When no pump hose is fitted, the vacuum stub on the front of a laboratory freeze-drying trap needs a guard over its barb that is easy to see. Distances are measured back from the stub's end.

- The barb grows from 12 mm across at the end to 14 mm at 7 mm, stays at 14 mm until 9 mm, then drops to a 12.7 mm neck.
- The stub's 10 mm bore stays open, so that the trap can breathe and dry between runs.
- The stub stands in the middle of a 36 mm port, whose front edge is about 17 mm back at the stub's height.
- It is pushed on and pulled off by hand, without tools, before and after each use of the pump, and must not drop off by itself.
- It is wiped with 70% ethanol at room temperature.
- We need 200 a year.

The guard has to stretch over a barb many times and still grip, which calls for rubber. Silicone withstands the ethanol and can be coloured red throughout. It is pressed in a simple two-part mould that parts at the open end.

Its bore is 13.2 mm, 0.8 mm under the barb, so the rubber stretches 0.8 / 13.2 = 6% there. Over the 12.7 mm neck it is loose, so only the barb has to be overcome when pulling. The mouth widens to 14 mm to start it on the stub.

The cap is 24 mm long. Its 1.5 mm end wall rests on the stub's end, and the rest covers 22.5 mm of stub, past the barb. About 19 mm stands out of the port for the fingers. At 18.5 mm across, it leaves nearly 9 mm all round inside the port.

A 10 mm hole in the end wall matches the stub's bore and leaves it open. The side wall is 2.4 to 2.6 mm thick along the 13.2 mm bore.

CAD program (OpenSCAD, mm):

```openscad
// Red cap. z = 0 is its open mouth; the stub's end rests at floor_z, 22.5 mm up,
// and the brief's distances run down from there.

$fn = 96;

BARB_D = 14;
BARB_TIP = 12;
BARB_L = 7;
CAP_D = 18.5;
CAP_TIP = 15;
CAP_L = 24;
CAP_END = 1.5;
CAP_HOLE = 10;
GRIP = 0.8;

floor_z = CAP_L - CAP_END;

cap_outside = [
    [CAP_D, 0],
    [CAP_D - 0.5, CAP_L - 7],
    [CAP_TIP, CAP_L]
];

cap_inside = [
    [CAP_HOLE, CAP_L],
    [CAP_HOLE, floor_z],
    [BARB_TIP, floor_z],
    [BARB_D - GRIP, floor_z - BARB_L],
    [BARB_D - GRIP, 1],
    [BARB_D, 0]
];

// A solid of revolution from [diameter, z] points.
module revolved(profile) {
    rotate_extrude()
        polygon([for (p = profile) [p[0] / 2, p[1]]]);
}

revolved(concat(cap_outside, cap_inside));
```
